The front housing of a robot's arm drive holds its output bearing and gear ring. From its mounting face, where a bracket with a 41 mm bore sits on it under four M3 screws on a 49 circle, the neighbours are these. A lip seal, 38 outside and 2.5 wide, starts 1.5 ahead. A crossed-roller bearing, 41 outside and 8 wide, starts 1.5 behind. The gear ring, 43 outside and 12.5 long, follows it directly. At its rear end the ring has four lugs, 5 wide and 5 long, that reach 26 from the axis and carry 33 N m. Last comes the motor case, whose 43 mm spigot presses on the ring 22 behind, with its flange at 23.5. Four M2 screws on a 51.3 circle come through that flange and must clamp ring and bearing. The brackets leave a 56.3 bore round the drive. Yearly need: 240.

All the bores lie on one axis and grow toward the rear, 38, 41 and 43 mm, so one chucking in the lathe cuts them in line. I take 7075 at 56 mm outside. The front spigot centres the case in its bracket and holds the seal. Behind the seal a shoulder 1.5 mm wide stops the bearing and touches only its outer ring.

The M2 screws have to squeeze ring and bearing against that shoulder. So I end the case 0.2 mm short of the motor's flange, and the flange can't land on it first. The ring's fit only centres it. Four milled keyways take the torque: 33 N m over four lugs at 23.5 mm is 350 N each. They stand between the screws and leave 2 mm of wall outside. The tapped M3 holes are 7 mm deep and the M2 holes 5.

CAD program (OpenSCAD, mm):

```openscad
// Small gear case.

$fn = 180;
eps = 0.01;

SLIP = 0.04;
LEAD_IN = 0.4;
PITCH = [[2, 0.4], [2.5, 0.45], [3, 0.5], [4, 0.7], [5, 0.8], [6, 1], [8, 1.25], [10, 1.5]];
BOARD_GAP = 4.5;
BOARD_T = 1.6;
CLAMP_GAP = 0.3;

// Z is the drive's axis: the mounting face at 0, the output above, the body below.
d = 56;
nose = 7;                // output face over mounting face
spigot = 41;             // centres the case in its bracket
mount = [4, 49, 3, 8];   // screws: count, circle, thread, length
tie = [4, 51.3, 2, 35];
seal = [32, 38, 2.5];    // bore, outside, width
roller = [25, 41, 8];
gear = [38, 43, 12.5];
lug = [5, 5, 47];        // on the ring gear: width, thickness, circle
stator = [34, 47, 15];
ball = [10, 15, 4];      // bore, outside, width of the outer ring
lift = 1.5;              // seal and bearing lie so much further forward, the seal within the spigot

z_roller = lift - seal[2] - 0.5;
z_gear = z_roller - roller[2];
z_wall = z_gear - gear[2];
z_split = z_wall - 1.5;
z_stator = z_wall - ball[2] - 1.5;
z_shield = z_stator - stator[2] - 1.5;
z_cover = z_shield - 1.5;
z_back = z_cover - 1;
z_board = z_back - BOARD_GAP;
z_tie = z_board - BOARD_T - 2.2;

end = z_split + 0.2;     // the ring gear clamps the output bearing
floor_z = z_gear + CLAMP_GAP;

function toward(a, b, size) = a + size * (b - a) / norm(b - a);

// Revolves corners [diameter, z, chamfer] about Z.
module turned(profile) {
    n = len(profile);
    corners = [for (c = profile) [c[0] / 2, c[1]]];
    rotate_extrude()
        polygon([for (k = [0:n - 1])
            each profile[k][2] > 0
                ? [for (i = [n - 1, 1]) toward(corners[k], corners[(k + i) % n], profile[k][2])]
                : [corners[k]]]);
}

module circle_of(count, d) {
    for (k = [0:count - 1])
        rotate(180 / count + 360 * k / count)
            translate([d / 2, 0, 0])
                children();
}

// Depth of a blind thread for a screw that reaches so far in.
function tapped(thread, reach) = ceil(reach + 3.5 * lookup(thread, PITCH));

// A blind hole, down from z = 0.
module hole(d, depth) {
    translate([0, 0, -depth])
        cylinder(d = d, h = depth + eps);
}

// Outline of the ring gear's lugs, between the tie screws.
module lugs() {
    w = lug[0];
    for (k = [0:tie[0] - 1])
        rotate(360 * k / tie[0])
            translate([lug[2] / 2, 0]) {
                circle(d = w);
                translate([1 - w, -w / 2])
                    square([w - 1, w]);
            }
}

difference() {
    turned([
        [seal[1], 1.5, 0.3],
        [spigot - SLIP, 1.5, 0.3],
        [spigot - SLIP, 0, 0],
        [d, 0, 0.5],
        [d, end, 0.3],
        [gear[1], end, LEAD_IN],
        [gear[1], floor_z, 0],
        [roller[1], floor_z, 0.3],
        [roller[1], z_roller, 0],
        [seal[1], z_roller, 0]
    ]);

    circle_of(mount[0], mount[1])
        hole(mount[2], tapped(mount[2], mount[3] - nose + 1.2 + mount[2]));

    translate([0, 0, end])
        circle_of(tie[0], tie[1])
            mirror([0, 0, 1])
                hole(tie[2], tapped(tie[2], z_tie + tie[3] - end));

    // keyways
    translate([0, 0, end - eps])
        linear_extrude(z_wall + lug[1] + CLAMP_GAP - end + eps)
            lugs();
}
```
